On a field drone, each front arm ends in a pod with two motors. The speed controllers sit in a sealed room just before the pod, and their leads reach the motors through a round neck.

- Close that neck against rain and fertiliser dust.
- Neck: 44.6 mm bore in an aluminium casting, with 0.6 degrees of taper.
- Two bundles pass through, one to each motor. Each has three AWG10 silicone leads and is 11.2 mm across.
- The leads are pulled through with bare ends and soldered afterwards. Sealant can be applied by hand.
- The part must stay put under vibration without any fixing in the neck.
- 80,000 a year.

The neck has no groove or thread, so the part must hold by its own squeeze. A plain disc of moulded EPDM can do that, and stands weather and fertiliser. It is 6 mm thick, so that it sits square.

The disc needs more squeeze than it may seem. At 44.9 mm across one face it would, with 1 degree of draft, be 44.7 mm at the other: only 0.3 and 0.1 mm over the bore. Moulded rubber of this size varies by about 0.4 mm either way, so some discs would sit loose, leak and shake out. The wide face is therefore 46 mm across. The other is 45.8 mm, and even the smallest disc keeps 0.8 mm of squeeze.

Each bundle gets its own 11.3 mm hole. The two lie 22 mm apart, 4 mm off the centre line, which leaves 10.7 mm of rubber between them and 5.6 mm to the rim. Since the leads come through with bare ends, the holes need no slit that could leak. Three round leads never fill a round hole, so silicone sealant closes what is left inside each bundle.

The part in build123d (millimetres):

```python
"""Front neck grommet."""

import math
from build123d import *

ADD = Mode.ADD
CUT = Mode.SUBTRACT
X = Vector(1, 0, 0)
Z = Vector(0, 0, 1)
DRAFT = 1
THIN_D = 2.6
HOSE_D = 8
GROMMET_T = 6
NECK_BORE = 44.6
PHASES_D = 11.2
NECK_WAYS = {1: (11, -4, PHASES_D), -1: (-11, -4, PHASES_D), "hose": (0, 13, HOSE_D), "spray": (-9, 11, THIN_D)}


def slope(angle):
    return math.tan(math.radians(angle))


def boss(spots, d, z0, z1, draft=DRAFT, at=Plane.XY, mode=ADD):
    """Round bosses or cored holes: d across at z0, narrowing toward z1."""
    height = abs(z1 - z0)
    planes = [Plane((x, y, z0), x_dir=X, z_dir=Z * (z1 - z0)) for x, y in spots]
    add([at * (Solid.make_cone(d / 2, d / 2 - height * slope(draft), height, p) if draft else Solid.make_cylinder(d / 2, height, p)) for p in planes], mode=mode)


CENTRE = [(0, 0)]


def grommet_ways(ways):
    for x, y, d in ways.values():
        boss([(x, y)], d + 0.1, GROMMET_T / 2, -GROMMET_T / 2, mode=CUT)


bore = NECK_BORE
ways = NECK_WAYS
end = "front"

with BuildPart() as part:
    boss(CENTRE, bore + 1.4, GROMMET_T / 2, -GROMMET_T / 2)  # even the smallest disc is squeezed at both faces
    grommet_ways({name: hole for name, hole in ways.items() if end == "rear" or name not in ("hose", "spray")})

result = part.part
```
